Between a robot's roll gear and the fork that carries its hand we need a connecting hub, 60 a year. Distances run forward from the gear's output face.

- **Gear:** a 32 mm centring boss, 3 mm high, and eight M4 threads, 7 deep, on a 57 mm circle.
- **Fork:** rear face at 16, bore 46 mm. Six 5.5 mm holes on a 100 mm circle, at 0° and ±22° about its top and its bottom, are reached from the fork's side. The fork holds grease, which must not escape here.
- **Inner shaft:** runs through on a sealed 20 × 32 × 7 mm ball bearing, rear face at 3. Ahead of the bearing turns a gear hub 26 mm across.
- **Zero gauge:** a 3 mm sprung pin comes in from one side at 8, held by an arm 59 mm from the axis.

Peak roll torque is 137 N m.

The bearing and the gear's boss are both 32 mm across, so one bore serves both: the boss fills its first 3 mm and the bearing the next 7. That puts the shaft on the gear's own centre. Ahead of it the bore steps to 27 mm, which backs the outer ring and clears the gear hub by 0.5 mm.

The disc is 116 mm across and 16 mm thick. M4 heads are sunk 5 mm, clear of the fork's face. Eight grade 12.9 screws at 6 kN hold 8 × 6 × 0.15 × 0.0285 = 0.205 kN m. Each head then presses on 22.6 mm² with 266 MPa. That is close to the yield of 6061, so the hub is turned from 7075.

Six M5 threads take the fork's screws. A 5 mm spigot with an O-ring groove centres the fork and holds its grease. A 2 mm notch in the rim meets the gauge pin.

The part in build123d (millimetres):

```python
"""Root hub. z runs forward along the roll axis, and the gear's output face is z = -184; +x points down."""

import math
from collections import namedtuple
from build123d import *

UP = Rot(0, 0, 0)
FRONT = Rot(0, 90, 0)
LEAD_IN = 0.5
SLIP = 0.04
DRILL_POINT = 140
SEAL_LEAD_IN = 2.5
SEAL_LEAD_ANGLE = 30
PITCH = {3: 0.5, 4: 0.7, 5: 0.8, 6: 1, 6.35: 1.27, 8: 1.25, 10: 1.5, 12: 1.75, 32: 1.5}
CLEAR = {3: 3.4, 4: 4.5, 5: 5.5, 6: 6.6, 6.35: 7, 8: 9, 10: 11, 12: 13.5, 20: 22}
KEY_W = 3
KEY_DEPTH = 1.8
GROOVE_W = 2
GROOVE_DEPTH = 1.15
ROLL_OUT = 21
ROLL_OUT_PCD = 57
ROLL_OUT_SCREWS = 8


class Bearing(namedtuple("Bearing", "bore d width")):
    seat = property(lambda self: self.d - (0.03 if self.d > 40 else 0.01))  # N7, or J7 for small ones
    journal = property(lambda self: self.bore + (0.01 if self.bore > 10 else 0.004))  # k5
    sliding_seat = property(lambda self: self.d + 0.005)  # H6
    bonded_seat = property(lambda self: self.d + 0.03)  # G7: the ring is set in retaining compound, and keeps its running clearance
    sliding_journal = property(lambda self: self.bore - 0.005)  # h5


B6804 = Bearing(20, 32, 7)
ZERO_NOTCH = (2, 1)
A4_ZERO_X = -176
ROLL_SEAT_X = -205
ROOT_X = ROLL_SEAT_X + ROLL_OUT
ROOT_R = 58
ROOT_T = 16
FORK_BORE = 46
FORK_X = ROOT_X + ROOT_T
FORK_SCREW_PCD = 100
FORK_SCREW_ANGLES = (-22, 0, 22, 158, 180, 202)
Hole = namedtuple("Hole", "kind place d depth")  # place: the mouth, with z out of the metal


def ring(at, pcd, count, start=0):
    """Places on a bolt circle."""
    return [at * Rot(0, 0, start + 360 * k / count) * Pos(pcd / 2, 0, 0) for k in range(count)]


def holes(kind, places, d, depth):
    """Kinds: drill, tap, ream; sink (countersink); bore (flat floor); seat (a bore that fits, with a lead-in); gland (a seat that an O-ring enters)."""
    return [Hole(kind, place, d, depth) for place in (places if isinstance(places, list) else [places])]


def hole_profile(kind, d, depth):
    point = lambda r, z: [(r, z), (0, z - r / math.tan(math.radians(DRILL_POINT / 2)))]
    r = d / 2
    if kind == "tap":
        core = r - PITCH[d] / 2
        return [(0, 0), (r, 0), (r, -depth), (core, -depth), *point(core, -depth - 3 * PITCH[d])]
    if kind == "ream":
        return [(0, 0), (r, 0), (r, -depth), (r - 0.1, -depth), *point(r - 0.1, -depth - 1.5)]
    if kind == "seat":
        return [(0, 0), (r + LEAD_IN, 0), (r, -LEAD_IN), (r, -depth), (0, -depth)]
    if kind == "gland":
        return [(0, 0), (r + SEAL_LEAD_IN * math.tan(math.radians(SEAL_LEAD_ANGLE)), 0), (r, -SEAL_LEAD_IN), (r, -depth), (0, -depth)]
    return {"drill": [(0, 0), (r, 0), *point(r, -depth)], "bore": [(0, 0), (r, 0), (r, -depth), (0, -depth)], "sink": [(0, 0), (r, 0), (0, -r)]}[kind]


def spun(profile):
    """A solid of revolution about z from (radius, z) corners."""
    return Solid.revolve(Face(Wire.make_polygon([(r, 0, z) for r, z in profile])), 360, Axis.Z)


def turned(profile, at=UP, mode=Mode.ADD):
    add(at * spun(profile), mode=mode)


def cut_holes(features):
    for kind in ("bore", "seat", "gland", "drill", "tap", "ream", "sink"):
        for size in sorted({(h.d, h.depth) for h in features if h.kind == kind}):
            tool = spun(hole_profile(kind, *size))
            add([h.place * tool for h in features if h.kind == kind and (h.d, h.depth) == size], mode=Mode.SUBTRACT)


def stepped(outside, inside=None, edge=LEAD_IN):
    """The profile of a turned piece from (diameter, from z, to z) steps, with each outside corner chamfered. A step may taper: (d0, d1)."""
    run = lambda steps: [(r / 2, z) for d, *ends in steps for r, z in zip(d if isinstance(d, tuple) else (d, d), ends)]
    points = run(outside) + run(inside or [(0, outside[0][1], outside[-1][2])])[::-1]
    points = [Vector(*p) for p, q in zip(points, points[1:] + points[:1]) if p != q]
    profile = []
    for a, b, c in zip(points[-1:] + points, points, points[1:] + points[:1]):
        come, go = (b - a).normalized(), (c - b).normalized()
        size = min(edge, 0.3 * (b - a).length, 0.3 * (c - b).length)
        profile += [b - come * size, b + go * size] if b.X > 0 and come.cross(go).Z > 0.9 else [b]
    return [(round(p.X, 3), round(p.Y, 3)) for p in profile]


def grooved(d, z0, groove, z1):
    """The steps of a spigot with an O-ring's groove, which begins at z = groove."""
    return [(d, z0, groove), (d - 2 * GROOVE_DEPTH, groove, groove + GROOVE_W), (d, groove + GROOVE_W, z1)]


def keyseat(at, length, width=KEY_W, depth=KEY_DEPTH):
    """A round-ended keyseat along the place's x."""
    with BuildSketch(Plane(at), mode=Mode.PRIVATE) as slot:
        SlotOverall(length, width)
    extrude(slot.sketch, -depth, mode=Mode.SUBTRACT)


def on_shaft(d, z):
    """The place on a shaft along z, on its +x side, with x along the shaft."""
    return Pos(d / 2, 0, z) * FRONT


def notch(place):
    return holes("drill", place, *ZERO_NOTCH)


def radial(angle, radius, z):
    return Rot(0, 0, angle) * Pos(radius, 0, z) * FRONT


ROOT_NOTCH = notch(radial(90, ROOT_R, A4_ZERO_X))
ROOT_SINK, ROOT_PLACES = 5, ring(Pos(0, 0, FORK_X), ROLL_OUT_PCD, ROLL_OUT_SCREWS, 22.5)
ROOT_GROOVE_X = FORK_X + 1.5
ROOT_STEPS = ([(2 * ROOT_R, ROOT_X, FORK_X), *grooved(FORK_BORE - SLIP, FORK_X, ROOT_GROOVE_X, FORK_X + 5)], [(B6804.seat, ROOT_X, ROOT_X + 3 + B6804.width), (27, ROOT_X + 3 + B6804.width, FORK_X + 5)], 0.3)
ROOT_HOLES = (holes("bore", ROOT_PLACES, 8, ROOT_SINK) + holes("drill", ROOT_PLACES, CLEAR[4], ROOT_T + 1)
              + holes("tap", [Rot(0, 0, angle) * Pos(FORK_SCREW_PCD / 2, 0, FORK_X) for angle in FORK_SCREW_ANGLES], 5, ROOT_T + 1))
steps = ROOT_STEPS
features = ROOT_HOLES + ROOT_NOTCH
keyseats = ()

with BuildPart() as piece:
    turned(stepped(*steps))
    cut_holes(features)
    for d, z, length in keyseats:
        keyseat(on_shaft(d, z), length)

result = piece.part
```
